Four of these pieces take the weight of a full fermenter from the ring under its cone down to the ring on the floor.

- Lower ring: 6 mm stainless rod, centre line at 167 mm radius, 3 mm above the floor.
- Upper ring: 8 mm stainless rod, centre line at 84.8 mm radius, 124 mm above the floor.
- The piece lies in a radial plane, points at both centre lines and is welded to both rings.
- The tank weighs 350 N. Set down askew, it may land on two of the four.
- It gets wet with beer and cleaner.
- 40,000 a year.

Between the two centre lines lie 82.2 mm outwards and 121 mm upwards, or 146.3 mm along the slope. Taking off the two rod radii, 3 and 4 mm, leaves a straight piece 139.3 mm long that just touches both rings.

I use 6 mm round 304 stainless, which welds to the rings and stands the cleaner. With two struts carrying everything, each takes 175 N downwards, which is 212 N along its 34° slope and 7.5 MPa. Buckling, taken as pinned at both ends, would need over 6 kN.

The ends are sawn square. The weld fills the gap round the ring's curve, so a notched end would only add a cut. Polishing follows welding.

The part in OpenSCAD (millimetres):

```openscad
// Strut, drawn upright along z; z = 0 is its lower end, where it touches the lower ring, not the floor.

$fn = 96;

ROD = 6;
CONE_ROD = 8;
BASE_RING_R = 167;
BASE_RING_Z = ROD / 2;
CONE_RING_Z = 124;
TIP_R = 37;
TIP_Z = 54;
KNEE_Z = 132;
CONE_ANGLE = 36;
BODY_R = 184;
BOWL_Z = 328;
BOWL_END = [
    BODY_R * cos(CONE_ANGLE),
    BOWL_Z - BODY_R * sin(CONE_ANGLE)
];
KNEE_R = BOWL_END[0] - (BOWL_END[1] - KNEE_Z) * tan(CONE_ANGLE);
TIP_SLOPE = (KNEE_R - TIP_R) / (KNEE_Z - TIP_Z);
CONE_RING_R = TIP_R + (CONE_RING_Z - TIP_Z) * TIP_SLOPE + CONE_ROD / 2 * norm([1, TIP_SLOPE]);
STRUT_L = norm([BASE_RING_R - CONE_RING_R, CONE_RING_Z - BASE_RING_Z]) - (ROD + CONE_ROD) / 2;

cylinder(h = STRUT_L, d = ROD);
```
